In a hand pipe cutter, a screw pushes this carriage and its two cutting wheels against the pipe. Origin: the screw's axis, on the line through the wheel centres; +y points to the handle.

1. Wheels 43 mm across, hubs 19.90 wide, at (±59, 0) on 9.95 mm pins. Pin heads are 12.5 across flats and must not turn; head to ring is 37 mm.
2. Each wheel pushes back with 5.8 kN, 0.81 of it outward.
3. Two rails, 19.86 thick with faces at x = ±92.5, guide it. The screw must not.
4. The 22 mm screw ends in a 36 x 13 mm collar on a 28 x 2.5 washer seated at y = 49. Its 14 mm tip passes 5 mm below the washer. It pushes with 6.7 kN and also pulls back.
5. Spring-loaded guides swing on 10 mm pins at (±46, 35), with cheeks 43 mm apart. Each spring is 19.2 across and 21.3 long.
6. The pipe reaches y = 17. Nothing may pass y = 86.
7. 2,000 a year.

Everything here hangs on the wheels and the rail slots sharing one plane. I cast the body in ductile iron, 34 mm thick, and mill slots and wheel pockets to the same 20.00 mm from one datum flank.

The slots embrace the rails by almost 5 mm, with 0.3 mm at each floor. The screw passes a 24 mm hole and its tip a 16 mm one, so it floats and the rails do the guiding.

A window through the body, 42 x 16 mm, takes washer and collar from the side. The stack is 15.5 mm, which leaves 0.5 mm of end play. The push lands on the window's floor, the return pull on its roof. A thicker rim arches over the window, and the crown ends at y = 78.

The underside arches to about y = 29, clear of the pipe. Wheel-pin bosses are 39 mm across the faces, with a 13 mm slot for the flatted head. Guide-pin bosses are 41 mm, 1 mm inside each guide cheek, and a 24 mm wide nest between them holds the spring.

The part in CadQuery (millimetres):

```python
"""Carriage."""

import math

import cadquery as cq

DRAFT = 1.5
STOCK = 2  # on faces that are machined
EDGE_R, BREAK = 2, 0.5  # cast and machined edges
BODY_HALF = 17  # half the body's thickness
SLOT_W = 20  # rail slots and wheel pockets
DISC_D = 90  # the slots follow the side cutter's rim
PIN_D = 10  # wheel and guide pins
WHEEL_X = 59
PAD_D, PAD_HALF = 21, 19.5  # bosses of the pins
SEAT_W, SEAT_DEPTH = 13, 2  # seat of a wheel pin's head
POCKET_AT = (54, 22)  # centre of a wheel pocket's arc
SCREW_D = 22
JOURNAL_D = 14
RAIL_X = 92.5
CROWN, SHOULDER, EAR_X = 78, 25, 97.5
CARRIAGE_SIDE = [(33, 21, 40), (53, -6, 8), (68, -17, 12), (EAR_X, -17, 19), (EAR_X, SHOULDER, 8), (74, SHOULDER, 5), (21, CROWN - 1, 5)]
CARRIAGE_ARCH = (0, 32.5, 60)
RIM_SIDE, RIM_HALF = [(18.5, CROWN - 5, 4), (29, 62, 5), (36, 61.5, 1.5), (21.5, CROWN, 5)], 19.5
WINDOW_W, WINDOW_FLOOR, WINDOW_H, WINDOW_R = 42, 49, 16, 2.5  # round corners
RAIL_PLAY, WEB_Y = 0.3, 7
SCREW_HOLE, PILOT_D, PILOT_DEPTH = SCREW_D + 2, JOURNAL_D + 2, 7  # the screw floats, so that the rails alone guide
GUIDE_X, GUIDE_Y = 46, 35
GUIDE_PAD_HALF = 20.5
NEST_W, NEST_R, NEST_BACK, NEST_BELOW = 24, 5.6, 12, 9.8  # pocket of the guide spring
CHEEK_OUT = 30
JOGGLE = 3
FLOOR = CHEEK_OUT + JOGGLE


def pair(x, y):
    return [(-x, y), (x, y)]


def flipped(corners):
    return [(-x, y, r) for x, y, r in reversed(corners)]


def outline(corners):
    """A closed polygon, each corner (x, y, r) rounded with its own radius."""
    points = [cq.Vector(x, y, 0) for x, y, _ in corners]
    face = cq.Face.makeFromWires(cq.Wire.makePolygon(points, close=True))
    for point, (_, _, r) in zip(points, corners):
        corner = min(face.Vertices(), key=lambda v: (v.Center() - point).Length)
        face = face.fillet2D(r, [corner])
    return face.outerWire()


def drafted(wire, half, edge_r):
    """The upper half of a cast slab, drafted from the parting plane, with a rounded rim."""
    slab = cq.Workplane("XY").add(wire).toPending().extrude(half, taper=DRAFT)
    return slab.faces(">Z").edges().fillet(edge_r)


def pad_radius(z):
    return PAD_D / 2 - z * math.tan(math.radians(DRAFT))


def pad(centre, half):
    return cq.Solid.makeCone(pad_radius(0), pad_radius(half), half, cq.Vector(*centre, 0), cq.Vector(0, 0, 1))


def is_root(edge):
    """Whether a boss rises from the face of the body at this edge."""
    return (
        edge.geomType() == "CIRCLE"
        and abs(edge.Center().z - BODY_HALF) < 0.01
        and abs(edge.radius() - pad_radius(BODY_HALF)) < 0.01
    )


def pad_facing(points, half):
    """The stock on both faces of the bosses."""
    upper = cq.Workplane("XY", origin=(0, 0, half)).pushPoints(points).circle(PAD_D / 2 + 1).extrude(2 * STOCK)
    return upper.mirror("XY", union=True)


def pin_seats():
    """What is cut at the two wheel pins: both faces of the bosses, the hole, and the slot for the flatted head."""
    points = pair(WHEEL_X, 0)
    holes = cq.Workplane("XY").pushPoints(points).circle(PIN_D / 2).extrude(PAD_HALF, both=True)
    seats = cq.Workplane("XY", origin=(0, 0, -PAD_HALF)).pushPoints(points).rect(SEAT_W, PAD_D + 1).extrude(SEAT_DEPTH)
    breaks = (
        cq.Workplane("XY", origin=(0, 0, SEAT_DEPTH - PAD_HALF))
        .pushPoints(points)
        .circle(PIN_D / 2 + BREAK)
        .extrude(BREAK, taper=45)
    )
    return holes.union(pad_facing(points, PAD_HALF)).union(seats).union(breaks)


def carriage_casting():
    casting = drafted(outline([CARRIAGE_ARCH, *CARRIAGE_SIDE, *flipped(CARRIAGE_SIDE)]), BODY_HALF, EDGE_R)
    casting = casting.union(drafted(outline(RIM_SIDE + flipped(RIM_SIDE)), RIM_HALF, 1))
    for x, y, half in ((WHEEL_X, 0, PAD_HALF), (GUIDE_X, GUIDE_Y, GUIDE_PAD_HALF)):
        for xy in pair(x, y):
            casting = casting.union(cq.Workplane(obj=pad(xy, half + STOCK)))
        casting = casting.edges().filter(is_root).fillet(EDGE_R)
    return casting.mirror("XY", union=True)


# wheel pockets and rail slots
slots = (
    cq.Workplane("XY")
    .pushPoints(pair(POCKET_AT[0], -POCKET_AT[1]))
    .circle(DISC_D / 2)
    .extrude(SLOT_W / 2, both=True)
)
rails = (
    cq.Workplane("XY")
    .pushPoints(pair(RAIL_X - RAIL_PLAY + DISC_D / 2, 0))
    .rect(DISC_D, 2 * DISC_D)
    .extrude(SLOT_W / 2, both=True)
)
webs = (
    cq.Workplane("XY")
    .pushPoints(pair(POCKET_AT[0] + DISC_D / 2, WEB_Y - DISC_D / 2))
    .rect(DISC_D, DISC_D)
    .extrude(SLOT_W / 2, both=True)
)

window = (
    cq.Workplane("XY")
    .center(0, WINDOW_FLOOR + WINDOW_H / 2)
    .rect(WINDOW_W, WINDOW_H)
    .extrude(FLOOR, both=True)
    .edges("|Z")
    .fillet(WINDOW_R)
)
guide_holes = cq.Workplane("XY").pushPoints(pair(GUIDE_X, GUIDE_Y)).circle(PIN_D / 2).extrude(FLOOR, both=True)

nests = (
    cq.Workplane("XZ", origin=(0, GUIDE_Y - NEST_BELOW, 0))
    .pushPoints(pair(GUIDE_X - NEST_BACK + 25, 0))
    .rect(50, NEST_W)
    .extrude(-CROWN)
    .edges("|Y")
    .fillet(NEST_R)
)

screw_plane = cq.Workplane("XZ", origin=(0, WINDOW_FLOOR + 1, 0))
screw_hole = screw_plane.circle(SCREW_HOLE / 2).extrude(-CROWN)
pilot = cq.Workplane("XZ", origin=(0, WINDOW_FLOOR + 1, 0)).circle(PILOT_D / 2).extrude(PILOT_DEPTH + 1)

result = (
    carriage_casting()
    .cut(slots.union(rails).union(webs))
    .cut(window)
    .cut(guide_holes)
    .cut(pin_seats())
    .cut(pad_facing(pair(GUIDE_X, GUIDE_Y), GUIDE_PAD_HALF))
    .cut(nests)
    .cut(screw_hole)
    .cut(pilot)
)
```
